I'd like a bumper frame across the front of the trencher, to keep slack lines off the claw's arm and the cameras behind it. It lies in one upright plane, and the claw itself reaches out through it, under the top.

Zero is the top of the step at the right, where one foot stands. The other foot lands on a beam 2,360 mm to the left and 1,070 mm higher. The top should be 1,570 mm above zero, measured on the centre line. A strut will brace the right side 220 mm below the top, and a lighter frame is welded on above later.

Handling lines can load the top with 2 kN at any point. It dives to 400 m, and both feet close against solid steel. Just the one is needed.

A single bent tube makes the whole frame: an upright U with a 2,360 mm top, a 500 mm leg on the left and a 1,570 mm leg on the right. That leaves no joints at the corners, where lines would chafe and welds would rust first.

The tube is 60.3 × 5 mm S355, with a section modulus of 11,100 mm³. With 2 kN in the middle of the top, and no credit for the stiff corners, 2 × 2.36 / 4 = 1.18 kN m gives 106 MPa.

Both corners have a 125 mm radius on the centre line, about twice the tube's diameter. One bending die does both, and a rope slides round them.

The feet are cut square and weld shut. At 400 m the sealed tube carries 4 MPa × 30 / 5 = 24 MPa, so it needs no flooding holes. It is painted after welding.

The part in build123d (millimetres):

```python
"""Lower guard."""

from collections import namedtuple
from build123d import *

Section = namedtuple("Section", "type w h wall r", defaults=(0,))
Hoop = namedtuple("Hoop", "section left top right r")  # an upright U of bent tube, sizes on its centre line
SHS250, SHS200, SHS150, SHS100 = (Section("box", w, w, wall, 2 * wall) for w, wall in ((250, 12), (200, 10), (150, 10), (100, 12)))  # EN 10219
BEAM = SHS250.w
STEP_Z = 680
STEP_T = 40
BOWSPRIT_X = -930
BOWSPRIT_Z = 1665
GUARD_TUBE = Section("tube", 60.3, 60.3, 5)
GUARD_X = (BOWSPRIT_X, 1430)
GUARD_Z = 2290
LOWER_GUARD = Hoop(GUARD_TUBE, GUARD_Z - BOWSPRIT_Z - BEAM / 2, GUARD_X[1] - GUARD_X[0], GUARD_Z - STEP_Z - STEP_T, 125)


def hoop_of(hoop):
    """Bent tube in the xz plane, with the middle of its top at the origin."""
    with BuildLine(mode=Mode.PRIVATE) as path:
        FilletPolyline((-hoop.top / 2, 0, -hoop.left), (-hoop.top / 2, 0, 0), (hoop.top / 2, 0, 0), (hoop.top / 2, 0, -hoop.right), radius=hoop.r)
    with BuildSketch(Plane(origin=(-hoop.top / 2, 0, -hoop.left)), mode=Mode.PRIVATE) as section:
        Circle(hoop.section.w / 2)
        Circle(hoop.section.w / 2 - hoop.section.wall, mode=Mode.SUBTRACT)
    sweep(section.sketch, path.line)


with BuildPart() as part:
    hoop_of(LOWER_GUARD)

result = part.part
```
